- Stops an encoder's body from turning, while the body follows a motor shaft that moves up to 0.4 mm endways.
- Datum: shaft axis. The body's flat foot, 56 across, has three M2.5 threads on a 48 circle at 30, 150 and 270 degrees.
- Out of the foot's middle comes the encoder's hub, 12 across, which sits on the shaft and turns with it.
- The motor's rear shield has two M3 threads on a 72 circle at 0 and 180 degrees, on bosses just below the foot's plane.
- Any play or softness in turning shows as an error of angle; one step is 9.9 seconds of arc.
- The screws' places vary a little. The body's exact angle doesn't matter, as long as it stays.
- Room: an 86 mm circle. 20,000 a year.

It has to be stiff in its plane and soft across it, so it's a flat leaf, pierced and blanked from 0.3 mm hard stainless strip in one stroke.

Two arc slits, 2 wide, part an inner ring under the body from an outer ring 4 wide. They leave bridges only at top and bottom, while the tabs to the shield are at the sides. That makes four arms about 36 mm long. At 0.4 mm of float each bends to 3 x 193,000 x 0.3 x 0.4 / 36² = 54 MPa, far below what this strip can stand for endless cycles. In turning, the same arms work on edge.

The slits begin right at the foot's 56 edge, so the arms hang free. Slots of 6 degrees either way in the tabs take up the screws' places.

The part in CadQuery (millimetres):

```python
"""Encoder spring."""

import math
import cadquery as cq

CLEAR = {2.5: 2.9, 3: 3.4, 4: 4.5, 6: 6.6}
THIRDS = (30, 150, 270)
ENCODER_D = 56
ENCODER_PCD = 48
LEAF_T = 0.3
LEAF_BORE = 36
LEAF_PCD = 72
LEAF_TAB_W = 20
LEAF_REACH = 40.5
LEAF_SWING = 6
LEAF_RING_D, LEAF_SLIT_W, LEAF_SLIT_ANGLE = 68, 2, 160


def polar(radius, angle):
    return radius * math.cos(math.radians(angle)), radius * math.sin(math.radians(angle))


def circle_of(diameter, angles):
    return [polar(diameter / 2, angle) for angle in angles]


ENCODER_POSTS = circle_of(ENCODER_PCD, THIRDS)


def arc_slot(radius, swing, width, angle):
    """A round-ended slot along an arc, reaching swing degrees to each side of angle."""
    start, end = angle - swing, angle + swing
    inner, outer = radius - width / 2, radius + width / 2

    def tip(at, side):
        x, y = polar(radius, at)
        dx, dy = polar(width / 2, at + side)
        return x + dx, y + dy

    return (
        cq.Workplane("XY")
        .moveTo(*polar(outer, start))
        .threePointArc(polar(outer, angle), polar(outer, end))
        .threePointArc(tip(end, 90), polar(inner, end))
        .threePointArc(polar(inner, angle), polar(inner, start))
        .threePointArc(tip(start, -90), polar(outer, start))
        .close()
        .extrude(LEAF_T)
    )


def make_encoder_spring():
    """A ring, tied to the body at top and bottom and to the shield at the sides: stiff in turning, soft along the axis.

    It sits unbent, and takes up 0.4 of end float at 55 MPa. The slots only take up the screws' places:
    the encoder's hub may sit at any angle on the shaft, since its offset to the motor's magnet poles is measured and stored in the encoder.
    """
    tabs = cq.Workplane("XY").rect(2 * LEAF_REACH, LEAF_TAB_W).extrude(LEAF_T).edges("|Z").fillet(5)
    leaf = (
        cq.Workplane("XY")
        .circle(LEAF_RING_D / 2)
        .extrude(LEAF_T)
        .union(tabs)
        .edges("|Z")
        .filter(lambda e: abs(math.hypot(e.Center().x, e.Center().y) - LEAF_RING_D / 2) < 0.01 and abs(e.Center().y) > 1)
        .fillet(2)
    )
    leaf = leaf.faces(">Z").workplane(origin=(0, 0, 0)).hole(LEAF_BORE)
    leaf = leaf.faces(">Z").workplane(origin=(0, 0, 0)).pushPoints(ENCODER_POSTS).hole(CLEAR[2.5])
    for angle in (0, 180):
        leaf = leaf.cut(arc_slot((ENCODER_D + LEAF_SLIT_W) / 2, LEAF_SLIT_ANGLE / 2, LEAF_SLIT_W, angle))
        leaf = leaf.cut(arc_slot(LEAF_PCD / 2, LEAF_SWING, CLEAR[3], angle))
    return leaf


result = make_encoder_spring()
```
